Close the belt room on the side of a robot's wrist and carry one shaft's outer bearing. Datum: the bending axis at (0, 0), on the joint face; x runs toward the elbow.

- Joint face: a strip with round ends, 68 mm wide, centred on the line from x = 0 to 147. The belt room in it is 48 mm wide. A 1 mm card gasket lies on the face; heights count from the gasket's top, where the cover sits.
- Threads: six M3 at x = 0, 73.5 and 147, y = ±30. Two 4 mm dowels at (36, -29) and (110, 29), standing 5 mm into the cover.
- Highest moving part: a screw head 18.2 mm above the face.
- Bearing at (0, 0): 8 x 16 x 5 mm, from 19 to 24 mm above the face, floating, with a 1 mm spring behind it. It carries about 100 N.
- A belt tensioner must be set with the bearing in place. Its screw is at (36, 6). A 3 mm hexagon socket, at (36, -2) while the belt is slack, turns it about that screw; its roller's axis is 4 mm from the screw.
- At most 30 mm high; spatter outside.
- 300 a year.

The bearing's bore must line up with the dowels, so this is a machined part and not a sheet lid. It is milled from 6061 plate in two holdings and painted.

The room inside is 19 mm deep, which clears the highest screw head by 0.8 mm. The roof is 3 mm thick. That is too thin for the bearing and its spring, which need a bore 6 mm deep, so a round boss of 34 mm adds 4 mm there and leaves a 1 mm floor. Total height is 26 mm.

The side wall is 10 mm wide and holds screws and dowels. One dowel sits in a round hole, the other in a slot that points at the first: small errors in their 94 mm distance then cannot jam the cover, and it still cannot turn.

A 20 mm hole centred on the tensioner's screw at (36, 6) reaches the screw and the turning socket; a bought rubber cap for a 20 mm hole in a 3 mm roof closes it. The socket swings round the screw at 8 mm, and the corners of its key at 9.7 mm, so the hole's radius of 10 mm clears the key at every angle. Half a turn lifts the belt by 8 mm, which takes up 8² / 2 x (1/36 + 1/111) = 1.2 mm of its length. A 14 mm hole at (36, 2) would reach the socket only at the start, and lose it under the roof after about 35 degrees. By then the roller has lifted the belt by only 0.7 mm, which takes up 0.7² / 2 x (1/36 + 1/111) = 0.01 mm, so the belt could not be tightened. The outer edge is rounded by 6 mm.

The part in CadQuery (millimetres):

```python
"""Belt cover."""

import math
import cadquery as cq

CLEAR = {3: 3.4, 4: 4.5, 5: 5.5, 6: 6.6, 8: 9, 10: 11, 16: 18}
SINK = {3: 6, 4: 8, 5: 10, 6: 11, 8: 15, 10: 18}
BEARINGS = {"688": (8, 16, 5), "698": (8, 19, 6), "6902": (15, 28, 7), "6002": (15, 32, 9), "6805": (25, 37, 7), "6807": (35, 47, 7)}
LEAD = 0.5
EASY = 0.04  # play across the dowel in its slot
DOWEL_DEPTH, DOWEL_SLACK = 7, 1  # blind seats of dowels in covers; room each way along the slot for the second of a pair
FLOAT = 1  # room behind the outer ring of a floating bearing
A5_CROSS_Y = 147
BELT_ROOM_W, COVER_W, COVER_H, COVER_WALL, COVER_BOSS, COVER_EDGE = 48, 68, 22, 3, 4, 6
COVER_SCREWS = [(y, z) for y in (0, A5_CROSS_Y / 2, A5_CROSS_Y) for z in (-30, 30)]
COVER_DOWELS = [(36, -29), (110, 29)]  # they centre the cover's bearing
TENSIONER_HATCH_D = 20  # the corners of the key in the tensioner's turning socket swing round its screw at 9.7 mm
TENSIONER_HATCH = (36, 6)


def bore(z, d, depth):
    """A fitting bore with its lead-in, upwards from z."""
    return (
        cq.Workplane("XZ")
        .polyline([(0, z), (d / 2 + LEAD, z), (d / 2, z + LEAD), (d / 2, z + depth), (0, z + depth)])
        .close()
        .revolve(360, (0, 0, 0), (0, 1, 0))
    )


def dowel_slot(dowels, d, depth):
    """The second dowel of a pair stands in a slot that points at the first."""
    (x1, y1), (x2, y2) = dowels
    angle = math.degrees(math.atan2(y2 - y1, x2 - x1))
    return (
        cq.Workplane("XY")
        .center(x2, y2)
        .slot2D(d + 2 * DOWEL_SLACK, d + EASY, angle)
        .extrude(depth)
    )


middle, inside = A5_CROSS_Y / 2, COVER_H - COVER_WALL

cover = (
    cq.Workplane("XY")
    .center(middle, 0)
    .slot2D(A5_CROSS_Y + COVER_W, COVER_W)
    .extrude(COVER_H)
    .faces(">Z")
    .edges()
    .fillet(COVER_EDGE)
)
cover = cover.union(cq.Workplane("XY", origin=(0, 0, COVER_H)).circle(34 / 2).extrude(COVER_BOSS))
cover = cover.cut(
    cq.Workplane("XY")
    .center(middle, 0)
    .slot2D(A5_CROSS_Y + BELT_ROOM_W, BELT_ROOM_W)
    .extrude(inside)
)
cover = cover.cut(bore(inside, BEARINGS["688"][1], BEARINGS["688"][2] + FLOAT))

# screws
cover = cover.cut(cq.Workplane("XY").pushPoints(COVER_SCREWS).circle(CLEAR[3] / 2).extrude(COVER_H))
cover = cover.cut(
    cq.Workplane("XY", origin=(0, 0, 14)).pushPoints(COVER_SCREWS).circle(SINK[3] / 2).extrude(COVER_H)
)

# dowels
cover = cover.cut(cq.Workplane("XY").pushPoints(COVER_DOWELS[:1]).circle(4 / 2).extrude(DOWEL_DEPTH))
cover = cover.cut(dowel_slot(COVER_DOWELS, 4, DOWEL_DEPTH))

# way to the belt tensioner, which is set with the cover's bearing in place
cover = cover.cut(
    cq.Workplane("XY", origin=(0, 0, inside))
    .center(*TENSIONER_HATCH)
    .circle(TENSIONER_HATCH_D / 2)
    .extrude(COVER_WALL)
)

result = cover
```
